Three cables, 6.5 to 6.8 mm thick, run from a controller into the rear of the machine cabinet below it. Each passes an M16 × 1.5 gland whose nut is 20 mm across flats. A part is needed to hold the glands. Dimensions are from the cabinet's centreline and downward from its top.

- The rear cover must come off while cables and glands stay in place.
- The cover leaves an opening 111 mm wide that reaches 61.5 mm down and is open at its top.
- Behind the opening, the cabinet's lip hangs 20 mm down, with M4 nuts at ±45, 12.5 down.
- The controller's sockets are at −35, 0 and +35; the cables should run straight down from them.
- Wire ends lie about: no gap wider than 4 mm.
- One of the cables carries 220 V mains, so a part of metal must be earthed to the cabinet.
- Load: the weight and handling of the cables.
- Quantity: 500 a year.

If the glands sat in the rear cover, taking it off would start with pulling cables. They get a plate of their own, held to the cabinet's lip by two screws that have nothing to do with the cover.

It is a flat laser-cut piece of 1.5 mm DC01, powder coated. At 110 × 58 mm it leaves 0.5 mm to the cover at both sides and below, far too little for the gap limit to matter.

The three 16.4 mm holes follow the sockets at 35 mm pitch. A nut of 20 mm across flats measures 23 mm over its corners, so 12 mm remain between neighbours.

I set the holes 43 mm below the cabinet's top. There the nuts clear the lip by 43 − 20 − 11.5 = 11.5 mm and still have about 6 mm of sheet below them. The screws pass through 4.5 mm holes. Under each head goes a serrated lock washer for M4, which bites through the powder coat and earths the plate through the screw and its nut to the lip.

The part in CadQuery (millimetres):

```python
"""Gland plate.

The origin lies on the cabinet's centreline at mid-height, 125 below its top; y points up.
"""

import cadquery as cq

CLEAR = {3: 3.4, 4: 4.5, 5: 5.5, 6: 6.6, 8: 9}
CAB_W = 310
CAB_H = 250
CAB_T = 2
COVER_T = 1.5
INNER_W = CAB_W - 2 * CAB_T
REAR_COVER = (INNER_W - 1, CAB_H - 6)
LIP_V = 112.5
GLAND_PLATE, GLAND_PLATE_HOLES = (110, 58), [(-45, LIP_V), (45, LIP_V)]  # stays on when the rear cover comes off
GLAND_PLATE_AT = (0, (REAR_COVER[1] - GLAND_PLATE[1]) / 2)
GLANDS = [(u, 82) for u in (-35, 0, 35)]

plate = (
    cq.Workplane("XY")
    .pushPoints([GLAND_PLATE_AT])
    .rect(*GLAND_PLATE)
    .extrude(COVER_T)
    .edges("|Z")
    .fillet(2)
    .faces(">Z")
    .workplane(origin=(0, 0, COVER_T))
    .pushPoints(GLAND_PLATE_HOLES)
    .hole(CLEAR[4])
    .faces(">Z")
    .workplane(origin=(0, 0, COVER_T))
    .pushPoints(GLANDS)
    .hole(16.4)
)

result = plate
```
